Six of these hold a drone's plastic canopy to its floor plate, so we need 1,800 a year. Take as datum the line where the canopy's inner face, with its rubber washer, meets the top of the plate. From there the canopy leans 3° inward over the plate.

The floor plate has a 3.4 hole 12 mm inboard of the datum; the canopy has one 10 mm up its slope. M3 screws come in through both from outside, and no hand can reach the inside once the canopy is on. The canopy is taken off for every repair, so the threads must last. The load is small: about 10 N shared by all six in a hard landing, plus constant vibration. Some spray mist gets in.

Two threaded faces at 87° to each other are all that is needed, so this is a bent strip of 1.5 mm sheet. Sheet this thin holds only three turns of an M3 thread. Each leg therefore has a 4.2 hole for a pressed-in stainless steel clinch nut, which also stays put when nobody can hold it.

The strip is 12 wide, the foot 18 long and the upright 16. With the holes at 12 and 10, that leaves 3.9 mm of metal at the sides and free ends to grip each nut.

5052-H32 bends to an inside radius equal to its thickness, 1.5 mm, where a hard 7075 sheet would crack. The holes are drilled in a jig after bending, so that variation in the bend doesn't move them away from the canopy's holes. Anodising protects the strip from the mist; the stainless nuts need none, and are pressed in after it.

The part in FreeCAD (millimetres):

```python
"""Canopy bracket."""

import math
import FreeCAD as App
import Part
from FreeCAD import Vector

CANOPY_DRAFT = 3
BRACKET_W, BRACKET_T, BRACKET_H, BRACKET_FOOT, BRACKET_HOLE, BRACKET_IN = 12, 1.5, 16, 18, 10, 12
CLINCH_D = 4.2


def sin(a):
    return math.sin(math.radians(a))


def cos(a):
    return math.cos(math.radians(a))


def tan(a):
    return math.tan(math.radians(a))


def outline(points, y):
    pts = [Vector(x, y, z) for x, z in points]
    return Part.Face(Part.makePolygon(pts + pts[:1]))


def sink(shape, place, d, depth):
    """A flat-bottomed hole down from the given placement."""
    hole = Part.makeCylinder(d / 2, depth, Vector(0, 0, -depth))
    return shape.cut(hole.transformed(place.toMatrix()))


def edge_near(shape, spot):
    middle = Vector(spot[0], 0, spot[1])
    return min(shape.Edges, key=lambda e: e.CenterOfMass.distanceToPoint(middle))


BRACKET_WALL = App.Placement(Vector(0, 0, 0), App.Rotation(Vector(0, 1, 0), 90 - CANOPY_DRAFT)) * App.Placement(
    Vector(-BRACKET_HOLE, 0, 0), App.Rotation()
)  # the hole for the clinch nut, z out of the wall

lean, t = tan(CANOPY_DRAFT), BRACKET_T
top = (-BRACKET_H * sin(CANOPY_DRAFT), BRACKET_H * cos(CANOPY_DRAFT))
heel = (-t / cos(CANOPY_DRAFT) - t * lean, t)
side = outline(
    [(-BRACKET_FOOT, 0), (0, 0), top, (top[0] - t * cos(CANOPY_DRAFT), top[1] - t * sin(CANOPY_DRAFT)), heel, (-BRACKET_FOOT, t)],
    -BRACKET_W / 2,
)
bracket = side.extrude(Vector(0, BRACKET_W, 0))
bracket = bracket.makeFillet(t, [edge_near(bracket, heel)])
bracket = bracket.makeFillet(2 * t, [edge_near(bracket, (0, 0))])
for place in (App.Placement(Vector(-BRACKET_IN, 0, BRACKET_T), App.Rotation()), BRACKET_WALL):
    bracket = sink(bracket, place, CLINCH_D, BRACKET_T)

result = bracket
Part.show(result)
```
